A truck's drive unit hangs in a 20 mm steel carrier plate that slides up and down on two fixed 30 mm posts. Design the part that guides the plate on one post. Heights are from the plate's top face.

- The plate has a 45 mm bore for it.
- The post's end seats lie at -75 and +175 mm. Travel is 12 mm each way, and the guide itself may stop on the seats.
- Dry bushes, 34 mm outside and 30 mm long, run on the post.
- A coil spring, 50 mm inside and 152 mm long when free, presses the plate down from the upper seat. Fitted, it is 131 mm long. It must be slack during assembly, and its preload adjustable later.
- Braking pushes with 2.1 kN per post at floor level, 355 mm below.
- 600 a year.

Braking acts far below the plate, so the guide should be as long as the seats allow. From -63 to +163 mm it is 226 mm long and stops on either seat after 12 mm. A bush at each end puts their middles 196 mm apart. The lower one then takes 2.1 x 503 / 196 = 5.4 kN, only 6 MPa.

It is turned from S355 tube, which can be welded into the plate. The lower part, 44.96 mm, fits the bore, and a 48 mm collar rests on the plate and sets the height.

Above the collar runs an M48 x 1.5 thread for a standard ring nut, 13 mm high, on which the spring stands. The thread reaches from 7 to 57 mm. With the nut right down, the free spring has at least 3 mm to spare; wound up, the nut sets the preload. Beyond the thread the sleeve drops to 46 mm, so that nut and spring slip over it. The 34 mm bore runs straight through for both bushes.

The part in build123d (millimetres):

```python
"""Guide sleeve. Its collar lies on the carrier, and it is welded from below, clear of the thread for the spring's nut.

z runs up from the sleeve's lower end; the plate's top face is at z = 63.
"""

from build123d import *

PLAY = 0.04
LEDGE_T = 15
LEDGE_Z = (250, 545)
SEAT_T = 15
SEAT_Z = (LEDGE_Z[0] + LEDGE_T, LEDGE_Z[1] - SEAT_T)
SHAFT_D = 30
BUSH_OD = {20: 23, 25: 28, 30: 34}
LEAD_IN = 1
RING_Z = 285
RING_W = 20
RING_SEAT = 3
SLEW_H = 25
SLEW_Z = RING_Z + RING_W - RING_SEAT
HUB_T = 8
CARRIER_Z = SLEW_Z + SLEW_H + HUB_T
CARRIER_T = 20
CARRIER_TOP = CARRIER_Z + CARRIER_T
SPRING_TRAVEL = 12
SLEEVE_D = 48
SLEEVE_SEAT = 45
SLEEVE_TOP_D = 46
SLEEVE_COLLAR, SLEEVE_RELIEF, SLEEVE_THREAD_L = 3, (45.7, 4), 50  # from the carrier up
SLEEVE_Z = (SEAT_Z[0] + SEAT_T + SPRING_TRAVEL, SEAT_Z[1] - SPRING_TRAVEL)


def outline(*corners):
    """A polygon through (u, v) or (u, v, radius)."""
    points = [c[:2] for c in corners]
    clockwise = sum(a[0] * b[1] - a[1] * b[0] for a, b in zip(points, points[1:] + points[:1])) < 0
    with BuildSketch() as shape:
        Polygon(*points[::-1 if clockwise else 1], align=None)
        for u, v, radius in (c for c in corners if len(c) == 3):
            fillet(shape.vertices().sort_by_distance((u, v, 0))[0], radius)
    return shape.sketch


def turned(*profile):
    """A body of revolution about z through (radius, z)."""
    with BuildPart() as body:
        with BuildSketch(Plane.XZ):
            add(outline(*profile))
        revolve()
    return body.part


SLEEVE_L, SLEEVE_STEP = SLEEVE_Z[1] - SLEEVE_Z[0], CARRIER_TOP - SLEEVE_Z[0]
SLEEVE_THREAD = [SLEEVE_STEP + SLEEVE_COLLAR + SLEEVE_RELIEF[1] + z for z in (0, SLEEVE_THREAD_L)]

seat, outer, relief, top, bush = (d / 2 for d in (SLEEVE_SEAT - PLAY, SLEEVE_D, SLEEVE_RELIEF[0], SLEEVE_TOP_D, BUSH_OD[SHAFT_D]))
collar, (low, high), c = SLEEVE_STEP + SLEEVE_COLLAR, SLEEVE_THREAD, LEAD_IN

result = turned((bush + c / 2, 0), (seat - c, 0), (seat, c), (seat, SLEEVE_STEP), (outer, SLEEVE_STEP), (outer, collar), (relief, collar), (relief, low), (outer, low),
              (outer, high - c), (top, high), (top, SLEEVE_L - c), (top - c, SLEEVE_L), (bush + c / 2, SLEEVE_L), (bush, SLEEVE_L - c / 2), (bush, c / 2))
```
